Three 7 mm cables rise through the hollow joint that turns a robot's column by ±170°, and this part must keep them from rubbing or twisting there while it turns the hub of a cable capsule below. From the joint's output face, joint and column plate have a 19 mm bore; the plate's groove, in which the cables turn to the rear, has its floor at +3 mm and is a round-ended slot 21 mm wide and 25 long, centred 2 mm behind the axis. The capsule's hub has its rim at -134 mm and a 19 mm bore down to -148, with two opposite dogs 4 mm wide that reach in to a radius of 8 mm between -148 and -137, at left and right when the column faces forward; the place is dry, the torque is only the capsule's friction, and 100 are needed a year.

The cables must turn with the column all the way down to the capsule, so the part is a tube held by the column plate that drives the hub. At 100 a year, a long thin tube with an off-centre flange is sintered from PA12 without tooling, then tumbled smooth for the cables.

Three 7 mm cables need a circle of 15.1 mm, so the bore is 16. The outside is 18.6, which leaves 0.2 mm a side in the joint and a wall of 1.3.

At the top a 2 mm flange lies in the groove. It has the groove's round-ended shape, 0.4 smaller, so it cannot turn, and adhesive keeps it down. The bore's upper edge is rounded to 1.5 mm where the cables bend away.

The lower end reaches 12 mm into the hub. Two slots, 4.4 mm wide and 10 deep, take the dogs, so the liner simply drops in from above.

The model, in FreeCAD:

```python
"""Trunk liner. Lines the yaw joint's bore and turns the twist capsule, so that the trunk in it neither twists nor rubs. Its flange lies in the turret's cable groove.

z = 0 is its lower end, 146 mm below the joint's output face; y points to the rear."""

import FreeCAD as App
import Part
from FreeCAD import Vector

PILOT = 2
SKIRT_Z = 35
CHASSIS_Z = 166
BELLY_T = 4
BELLY_Z = SKIRT_Z + BELLY_T
CAPSULE_HEIGHT = 26
SLEW_HEIGHT = 32
SLEW_RECESS = 1
SLEW_Z = CHASSIS_Z - SLEW_RECESS
YAW_Z = SLEW_Z + SLEW_HEIGHT + PILOT
LINER, LINER_FLANGE, LINER_PLAY, LINER_GRIP, LINER_DOG = (16, 18.6), 2, 0.4, 12, 4  # bore and outside; how far it reaches into the capsule


def spin(profile):
    """Revolves (radius, height) points about the z axis."""
    points = [Vector(r, 0, z) for r, z in profile]
    face = Part.Face(Part.makePolygon(points + points[:1]))
    return face.revolve(Vector(0, 0, 0), Vector(0, 0, 1), 360)


def slot(width, y1, y2, start, end):
    """A slot along y with its end arcs centred at y1 and y2, extruded."""
    r = width / 2
    edges = [
        Part.LineSegment(Vector(r, y1, start), Vector(r, y2, start)).toShape(),
        Part.Arc(Vector(r, y2, start), Vector(0, y2 + r, start), Vector(-r, y2, start)).toShape(),
        Part.LineSegment(Vector(-r, y2, start), Vector(-r, y1, start)).toShape(),
        Part.Arc(Vector(-r, y1, start), Vector(0, y1 - r, start), Vector(r, y1, start)).toShape(),
    ]
    return Part.Face(Part.Wire(edges)).extrude(Vector(0, 0, end - start))


FAR = 1000
CABLE_GROOVE = (21, 4, 3)
LINER_Z = BELLY_Z + CAPSULE_HEIGHT - LINER_GRIP

(bore, outside), (width, length, floor) = LINER, CABLE_GROOVE
neck = YAW_Z + floor - LINER_Z
top = neck + LINER_FLANGE

liner = spin([(0, 0), (outside / 2 - 0.6, 0), (outside / 2, 0.6), (outside / 2, neck), (0, neck)])
liner = liner.fuse(slot(width - LINER_PLAY, 0, length, neck, top)).removeSplitter()
liner = liner.cut(Part.makeCylinder(bore / 2, top + 2, Vector(0, 0, -1)))

rim = [
    e for e in liner.Edges
    if isinstance(e.Curve, Part.Circle)
    and abs(e.Curve.Radius - bore / 2) < 1e-4
    and abs(e.CenterOfMass.z - top) < 1e-4
]
liner = liner.makeFillet(LINER_FLANGE - 0.5, rim)

dog = LINER_DOG + LINER_PLAY
liner = liner.cut(Part.makeBox(FAR, dog, LINER_GRIP - 2, Vector(-FAR / 2, -dog / 2, 0)))

result = liner
Part.show(result)
```
